The light-coloured top shell of a robotic mower has a long, tapering opening in its left fender, and we need the dark piece that closes it and reads as a deep recess. Measured from the centreline above the front axle (x to the left, y to the rear), the opening's corners are at (96, −104), (136, −88), (137, 76), (129, 86) and (114, −15) mm. The shell is 3.3 mm thick and slopes and curves along the whole length. Two posts with 2.3 mm pilot holes hang from its inside at (144, −40) and (144, 45), ending 8 mm below the outer skin. The piece goes in from below. It sees sun, rain, wet clippings and the odd push from a hand, and 30,000 are needed a year.

Sun and rain on a visible dark surface point to ASA, injection-moulded in its final colour.

The piece is a shallow tray. Its floor follows the fender's curve 7.8 mm below the skin, so the recess looks equally deep from end to end, and it is about 2.7 mm thick. A rim about 3 mm thick rises round the opening and ends 0.1 mm under the shell's inner face. The joint therefore lies inside the recess, below the shell's thickness.

Two ears reach outward to the shell's posts, and a third reaches inward. Because the skin slopes, a short boss under each ear gives the screw head a level seat. The clearance holes start at 3.3 mm, for 2.9 mm thread-forming screws.

The third ear is there for a push from a hand. The other two both stand on the tray's outer side, so 50 N on the floor 30 mm inward of them would bend them, if they were alone, with 1,500 N·mm; even shared equally, that gives 750 / (9 × 2.5² / 6) = 80 MPa in ears 9 mm wide and 2.5 mm thick, and ASA yields at about 45 MPa. The third ear, of the same size, has its screw at (96, −62), 48 mm inward of theirs, so the floor is held on both sides. Even if the screws held both sides rigidly, the same push would bend the third ear with no more than 50 × 30² × 18 / 48² = 352 N·mm, or 38 MPa.

The shell's designer is asked for a third post at (96, −62), 6.2 mm thick with a 2.3 mm pilot hole like the other two. The shell already rises toward its raised middle there, so this post is longer: it ends 8 mm below the fender's surface carried on beneath that rise, about 176 mm above the ground.

The walls have draft so that the tray leaves a simple two-part mould, and the sharp front corner of the rim is rounded.

The part in CadQuery (millimetres):

```python
"""Left insert, where it sits in the mower: x to the left and y to the rear from the centreline above the front axle, z up from the ground."""

import math
import cadquery as cq


def tan(degrees):
    return math.tan(math.radians(degrees))


SHELL_WALL = 3.3
TRIM_WALL = 2.5
PIN_DRAFT = 0.6
SMALL = 2.9  # thread-forming screws
CLEAR = {SMALL: 3.3}
BOSS = {SMALL: 6.2}
BONNET = [(-230, 113), (-200, 132), (-160, 151), (-105, 170), (-50, 188), (0, 201), (50, 211), (120, 218), (200, 220)]  # y, z of the valleys between the fenders and the shell's raised middle
FENDER_CREASE = [(0, -208, 126), (60, -204, 129), (110, -193, 134), (152, -172, 139), (183, -148, 147), (194, -130, 166), (197, -109, 193),
                 (198, -73, 224), (198, -28, 240), (197, 25, 241), (177, 68, 233), (149, 104, 226), (118, 142, 220), (0, 180, 216)]
FENDER_FOOT = [(0, -222, 100), (65, -216, 100), (117, -203, 100), (162, -183, 100), (207, -157, 100), (240, -135, 108), (242, -118, 163),
               (241, -76, 205), (240, -29, 229), (238, 34, 228), (210, 86, 209), (180, 124, 191), (140, 170, 178), (0, 215, 175)]
FENDER_DISH = [(0.85, 0.4), (0.69, 0.04), (0.5, 0), (0.3, 0)]  # share of the crease's plan, share of its rise over the valley
VENT = [(96, -104, 1), (136, -88, 26), (137, 76, 6), (129, 86, 2), (114, -15, 400)]
VENT_DEPTH, VENT_SCREWS = 8, [(144, -40, 181.9), (144, 45, 202.4), (96, -62, 172)]  # x, y and the height of the head's seat; the last is on the inner side


def outline(corners, z, grow=0):
    """A polygon (x, y, radius) with rounded corners at the height z, offset outward by grow."""
    points, turns = [cq.Vector(x, y, z) for x, y, r in corners], []
    for k, corner in enumerate(corners):
        u = (points[k] - points[k - 1]).normalized()
        v = (points[(k + 1) % len(points)] - points[k]).normalized()
        tip = points[k] + cq.Vector(u.y + v.y, -u.x - v.x, 0) * (grow / (1 + u.dot(v)))
        half = math.acos(u.dot(v)) / 2
        radius = corner[2] + math.copysign(1, u.cross(v).z) * grow
        reach = radius * math.tan(half)
        turns.append((tip - u * reach, tip + (v - u).normalized() * (radius * (1 / math.cos(half) - 1)), tip + v * reach))
    edges = []
    for turn, following in zip(turns, [*turns[1:], turns[0]]):
        edges.append(cq.Edge.makeThreePointArc(*turn))
        edges.append(cq.Edge.makeLine(turn[2], following[0]))
    return cq.Wire.assembleEdges(edges)


def prism(corners, z0, z1, grow, draft):
    """An outline extruded from z0, where its size holds, to z1; draft narrows it on the way."""
    ends = [(z0, grow), (z1, grow - (z1 - z0) * tan(draft))]
    return cq.Workplane(obj=cq.Solid.makeLoft([outline(corners, z, g) for z, g in ends], True))


def rod(d, z0, z1, at, draft):
    """A round pin from z0, where its size holds, to z1; draft narrows it on the way."""
    height = z1 - z0
    return cq.Workplane(obj=cq.Solid.makeCone(d / 2, d / 2 - height * tan(draft), height, cq.Vector(*at, z0), cq.Vector(0, 0, 1)))


def through(table, at):
    """The smooth curve through a table of pairs, read at one place."""
    k = max(0, min(len(table) - 2, sum(row[0] <= at for row in table) - 1))
    near = [(table[max(i - 1, 0)], table[min(i + 1, len(table) - 1)]) for i in (k, k + 1)]
    first, second = [(b[1] - a[1]) / (b[0] - a[0]) for a, b in near]
    (a, p), (b, q) = table[k], table[k + 1]
    s = (at - a) / (b - a)
    return (1 + 2 * s) * (1 - s) ** 2 * p + s * s * (3 - 2 * s) * q + s * (1 - s) * (b - a) * ((1 - s) * first - s * second)


def bonnet(inset):
    """The space under the left fender's dish, from its crease to the middle, with the dish moved inward by inset."""
    dish = [[(x * s, y * s, through(BONNET, y * s) + rise * (z - through(BONNET, y))) for x, y, z in FENDER_CREASE] for s, rise in FENDER_DISH]
    middle = [(x / 8, y / 8, through(BONNET, 0) + y / 8 * tan(13)) for x, y, z in FENDER_CREASE]
    lines = [[cq.Vector(*p) for p in line] for line in (FENDER_FOOT, FENDER_CREASE, *dish, middle)]
    steps = [0.0]
    for a, b in zip(lines[1], lines[1][1:]):
        steps.append(steps[-1] + (b - a).Length)

    def spline(line):
        ends = [cq.Vector(line[1].x / steps[1], 0, 0), cq.Vector(-line[-2].x / (steps[-1] - steps[-2]), 0, 0)]
        return cq.Edge.makeSpline(line, tangents=ends, parameters=steps, scale=False)

    rails = []
    for before, line, after in zip(lines, lines[1:], lines[2:]):
        rail, moved = spline(line), []
        for i, point in enumerate(line):
            along = rail.tangentAt(steps[i], mode="parameter")
            n0 = along.cross(point - before[i]).normalized()
            n1 = along.cross(after[i] - point).normalized()
            moved.append(point - (n0 + n1) * (inset / (1 + n0.dot(n1))))
        rails.append(spline(moved))
    rails.append(spline([point - cq.Vector(0, 0, inset) for point in lines[-1]]))

    skin = cq.Solid.makeLoft([cq.Wire.assembleEdges([rail]) for rail in rails]).Faces()[0]
    return cq.Workplane(obj=cq.Solid.extrudeLinear(skin, cq.Vector(0, 0, -200)))


def make_left_insert():
    blunt = [(VENT[0][0], VENT[0][1], 2), *VENT[1:]]
    tray = bonnet(SHELL_WALL + 0.1).intersect(prism(blunt, 155, 225, grow=3.6, draft=PIN_DRAFT))

    # screw ears
    floor = bonnet(VENT_DEPTH)
    for (x, y, z), way in zip(VENT_SCREWS, (1, 1, -1)):  # way: from the tray to the screw
        ear = cq.Workplane(origin=(x - 2.75 * way, y, 160)).rect(14.5, 9).extrude(65).edges("|Z").fillet(4)
        tray = tray.union(floor.intersect(ear))

    tray = tray.cut(bonnet(VENT_DEPTH + TRIM_WALL))
    tray = tray.cut(prism(VENT, 155, 225, grow=-0.2, draft=-PIN_DRAFT).cut(bonnet(VENT_DEPTH - 0.2)))

    # screw bosses and their holes
    root = bonnet(VENT_DEPTH + 1)
    for x, y, z in VENT_SCREWS:
        tray = tray.union(rod(BOSS[SMALL], z, z + 8, (x, y), -PIN_DRAFT).intersect(root))
    for x, y, z in VENT_SCREWS:
        tray = tray.cut(rod(CLEAR[SMALL], z - 1, z + 12, (x, y), PIN_DRAFT))
    return tray


result = make_left_insert()
```
